One shaft turns both arms of a plate-handling robot, and the arms must stay parallel. Distances are from the shaft's middle.

- Two 6802 bearings (15 x 24 x 5 mm) sit with their inner sides at ±30 mm. They are held from outside only, so the shaft must locate them from within.
- A gear with a 17 mm bore sits from 13 to 29 mm on one side; its M4 set screw is at 17 mm. The gear is already in its pocket when the shaft is pushed through it and the 24 mm bearing seats.
- An arm hub bears on each end face, at ±53.2 mm. It takes two M3 screws at ±4.5 mm on one diameter, and two 3 mm dowels at ±4.5 mm on the other.

Drive torque is up to 1.9 N m. When the arms squeeze a plate, each end also sees 5.4 N m of bending. 60 a year.

The bearings fix the ends at 15 mm, and the gear fixes the middle at 17 mm. That step gives the bearing shoulders for nothing: the thick part runs to ±29.95 mm, 0.05 mm short of each bearing. It is turned to 16.98 mm, so it slides through the gear.

The shaft is 106.4 mm long. Bending of 5.4 N m gives 16 MPa at 15 mm diameter, so strength does not decide the size.

Torque passes to each hub by the dowels. If one end took all 1.9 N m, each dowel would carry 1,900 / 9 = 211 N, or 30 MPa in shear. The 2.98 mm dowel holes lie in line at both ends, and this is what keeps the arms parallel. The M3 threads, 9 mm deep, carry no torque, but they alone hold the hub down against the bending. The arm lies along the dowels' diameter, so both screws sit on the middle line of that bending. To keep the 15 mm face from opening they must clamp with 5,400 / (15 / 8) = 2,880 N, or 1,440 N each. Tightened to 1.3 N m, each screw, of class 10.9, gives about 1,300 / (0.2 x 3) = 2,170 N. Even with a torque key this may come out a quarter lower, at 1,630 N, which is enough but leaves little over, so do not set them by feel.

A flat 10 mm long, 7.5 mm from the axis, takes the gear's set screw, so the screw cannot creep round or raise a burr in the bore. Stainless 303 turns and drills cleanly and needs no coating on the bearing seats.

The model, in OpenSCAD:

```openscad
// Cross shaft.

$fn = 96;

FACE = 44;
BLOCK_Y = 36;
SHAFT_D = 15;
SHAFT_MID = 17;
BEARING_W = 5;
GEAR_Y = 13;
GEAR_W = 8;
HUB_FLOOR = 9.2;
HUB_SCREW_X = 4.5;
SHAFT_END = FACE + HUB_FLOOR;
SHAFT_SHOULDER = BLOCK_Y - BEARING_W - 1.05;
COARSE = 0.5;  // pitch of the M3 thread
eps = 0.01;

// A hole that goes down from the origin.
module drill(d, depth) {
    translate([0, 0, -depth])
        cylinder(d = d, h = depth + eps);
}

// A blind thread over its deeper core hole.
module tap(d, depth) {
    drill(d, depth);
    drill(d - COARSE, depth + 3 * COARSE);
}

difference() {
    union() {
        cylinder(d = SHAFT_D, h = 2 * SHAFT_END, center = true);
        cylinder(d = SHAFT_MID - 0.02, h = 2 * SHAFT_SHOULDER, center = true);
    }

    // flat for the set screw
    translate([-5, SHAFT_MID / 2 - 1, GEAR_Y - 1])
        cube([10, SHAFT_MID / 2 + 1, GEAR_W + 2]);

    for (turn = [0, 180])
        rotate([turn, 0, 0])
            for (s = [1, -1]) {
                translate([s * HUB_SCREW_X, 0, SHAFT_END])
                    tap(3, 9);
                // dowels, in line at both ends
                translate([0, s * HUB_SCREW_X, SHAFT_END])
                    drill(2.98, 8.5);
            }
}
```
